- Goes inside the lower end of a tubular mast post, where a cross screw clamps the post in its socket. The tube's wall must not cave in.
- Two posts per vehicle, one vehicle a year.
- Datum: post's lower end.
- Post: 25 mm outside, 22 mm bore. The part is glued into it, with the cross holes in line.
- Socket: grips the lowest 46 mm of the post.
- Screw: M6, straight across the post's axis, 23 mm up, with a 10.5 mm head that passes the socket's wall and sits on the post itself. It pulls with about 4 kN.
- The post also bends in the socket when the mast is pushed.
- Outdoors, dry.

The screw squeezes a tube with only 1.5 mm of wall, so the pull needs a solid path from one side to the other. A turned plug gives it. The screw's head is flat and the post is round, so it bears only on the crest, about 2 mm on each side of the hole. The head beds in there, and the steel wall spreads the pull over some 30 mm² of the plug: 4 kN on that is about 130 MPa, roughly half of what makes 6061-T6 yield. Aluminium also turns and drills quickly and keeps the post light.

The plug is 21.6 mm in diameter, 0.4 mm under the bore, so it slides in past small errors in the tube. A gap-filling epoxy all round takes up that clearance and must set before the screw is tightened: dry, the wall would cave in by up to 0.4 mm before it met the plug. It is 46 mm long, as deep as the socket, so the post is backed up over the whole length that is gripped. A 1 mm chamfer on the upper end helps it enter.

The cross hole is 6.6 mm, a normal clearance for M6, at 23 mm. That is mid-length, but the chamfer shows which end goes in first.

The model, in CadQuery:

```python
"""Post foot. Fills the post where the screw clamps it."""

import cadquery as cq

CLEAR = {3: 3.4, 4: 4.5, 5: 5.5, 6: 6.6, 8: 9}  # ISO 273 clearance holes
TUBE_WALL = 1.5
MAST_D = 25
MAST_SOCKET_Z = 386
MAST_SOCKET_H = 46
MAST_BOLT_Z = 409

MAST_FOOT = MAST_SOCKET_Z
FOOT_D = MAST_D - 2 * TUBE_WALL - 0.4


def post_foot_blank():
    return cq.Workplane("XY").circle(FOOT_D / 2).extrude(MAST_SOCKET_H).faces(">Z").edges().chamfer(1)


bolt_hole = (
    cq.Workplane("YZ", origin=(0, 0, MAST_BOLT_Z - MAST_FOOT))
    .circle(CLEAR[6] / 2)
    .extrude(FOOT_D, both=True)
)

result = post_foot_blank().cut(bolt_hole)
```
